Two oil hoses and a sensor lead climb the left side of a tilting mast, after a free loop that must bow away from the linkage beside it. They need a fixed point standing off from the mast.

The mast's side is a steel plate whose outer face is 92 mm from the middle. Its rear edge is vertical. The hose bundle's axis must cross a point 130 mm from the middle and 130 mm above the tilt pin, close behind that rear edge, and lean 30° from the vertical, outward going down. It is held by a standard lined clip, 15 mm wide. The clip's M6 screw sits 19 mm from the bundle's axis, square to it, on the outer and upper side.

The hoses tug with perhaps 50 N as the mast tilts. One per machine, 40 a year.

The bundle runs 38 mm outside the mast, and the clip needs a flat seat facing backward. A small flat tab, welded by its end to the mast's side, gives both. It is laser-cut from 6 mm mild steel S235.

The tab is 68 x 40 mm. It reaches 30 mm past the bundle's axis, so the clip's foot has metal under it, and its two outer corners are rounded to 8 mm so as not to catch a hose or a sleeve.

One M6 thread takes the clip. It lies 16.5 mm out and 9.5 mm up from the axis point, which is 19 mm at 30°. The clip can still turn about its one screw, so the fitter holds the bundle at its 30° lean while tightening. A 50 N tug along the bundle then twists the clip with 50 x 19 = 950 Nmm; with the screw clamping at 5 kN, friction holds about 0.15 x 5000 x 4 = 3000 Nmm. The 6 mm thickness gives that thread six full turns, so no nut is needed behind. Against a 50 N tug the tab is far stronger than it has to be; the thread decides the thickness.

The model, in OpenSCAD:

```openscad
// Clip tab. It stands out from the mast's left side, at the rear edge. x = y = 0 is the bundle's axis point; X points outward, Y up and Z forward, and the clip's seat is z = 0.

$fn = 96;

OIL_HOSE = 10;
MAST_HALF = 82;
MAST_T = 10;
CLIP_TAB = [68, 40, 6];  // the tab's length, height and thickness
CLIP_TAB_AT = [130, 130];  // the axis point, out from the mast's middle and up from the tilt pin
CLIP_LEAN = 30;  // the bundle's lean from the vertical, outward going down, so that the loop bows away from the linkage
OIL_CLIP = 2 * OIL_HOSE;
P_CLIP_NECK = 9;
MAST_SPAN = 2 * (MAST_HALF + MAST_T);

// From the axis of a hose clip of that bore to its screw.
function clip_arm(d) = d / 2 + P_CLIP_NECK;

length = CLIP_TAB[0];
height = CLIP_TAB[1];
thickness = CLIP_TAB[2];
root = MAST_SPAN / 2 - CLIP_TAB_AT[0];
arm = clip_arm(OIL_CLIP);
corner = 8;
eps = 0.01;

// The tab's face, square at the root and rounded at the outer corners.
module outline() {
    hull() {
        translate([root, -height / 2])
            square([length - corner, height]);
        for (side = [-1, 1])
            translate([root + length - corner, side * (height / 2 - corner)])
                circle(r = corner);
    }
}

// A flat piece on z = 0, with holes [x, y, d].
module plate(thickness, holes = []) {
    difference() {
        linear_extrude(thickness)
            children();
        for (hole = holes)
            translate([hole[0], hole[1], -eps])
                cylinder(h = thickness + 2 * eps, d = hole[2]);
    }
}

plate(thickness, [[arm * cos(CLIP_LEAN), arm * sin(CLIP_LEAN), 6]])
    outline();
```
